- Four-way fitting under a spraying drone's tank: tank in, a pump on each side, and a cap opposite the tank for cleaning.
- Datum: the crossing of the two port axes, which are square to each other in one plane.
- Tank and pump spigots are about 26 mm across and enter to 24 mm from the centre.
- All four ports are closed by hand on an M34 × 2 thread reaching 36 mm out. Each seals with a 26 × 2.5 O-ring: round the spigot at tank and pumps, on a flat end face at the cap.
- A strainer, 24 mm across and 80 long, slides in through the cap port and reaches into the tank port.
- 14 L/min in all, under the tank's own head. Pesticides, fertiliser, 5 to 45 °C.
- 40,000 a year.

Pressure is next to nothing; chemicals and hand-tightened threads set the material. PP-GF30 resists the liquids and is stiff enough that the ports stay round under the nuts.

The strainer needs a straight way through, so the cap and tank ports are bored 25.8 mm at the centre and widen outward. The pump ports start at 22 mm, where 7 L/min moves at only 0.3 m/s. All bores widen toward their mouths, so four slides form the inside. A 36 mm ball at the middle thickens the two sides where the bores cross, and the tube walls are under 3 mm where the strainer passes.

Tank and pump ports end in a short cone, 30 mm wide at the face, into which the nut presses the O-ring against the spigot. The cap port ends flat, as its ring is squeezed on the face.

The threads cover only the last 12 mm. They are cut on a lathe after moulding, so no parting line crosses them and the nuts run freely by hand.

CAD program (FreeCAD, mm):

```python
"""Sump cross."""

import FreeCAD as App
import Part
from FreeCAD import Vector

PORT_THREAD = 34
PORT_L = 36


def spun(profile, angle=0):
    """A profile of (radius, level) revolved about Z, then turned about X."""
    points = [Vector(r, 0, z) for r, z in profile]
    face = Part.Face(Part.makePolygon(points + points[:1]))
    solid = face.revolve(Vector(0, 0, 0), Vector(0, 0, 1), 360)
    return solid.rotated(Vector(0, 0, 0), Vector(1, 0, 0), angle)


PORT_ENTRY = PORT_L - 12
CROSS_PORTS = [90 * k for k in range(4)]


def cross_port(k):
    """The bore of one port; the strainer passes through the first and the third."""
    mouth = [(13.3, PORT_L - 1.7), (15, PORT_L)] if k else [(13.3, PORT_L)]
    return spun([(0, 0), (11 if k % 2 else 12.9, 0), (13.15, PORT_ENTRY - 1), *mouth, (0, PORT_L)], CROSS_PORTS[k])


# The sphere's seam is turned to +Y, where a port swallows it
cross = Part.makeSphere(18).rotated(Vector(0, 0, 0), Vector(0, 0, 1), 90)
for port in CROSS_PORTS:
    cross = cross.fuse(spun([(0, 0), (15.8, 0), (15.8, PORT_ENTRY - 1), (PORT_THREAD / 2, PORT_ENTRY), (PORT_THREAD / 2, PORT_L), (0, PORT_L)], port))
cross = cross.removeSplitter()
for k in range(4):
    cross = cross.cut(cross_port(k))

result = cross.removeSplitter()
Part.show(result)
```
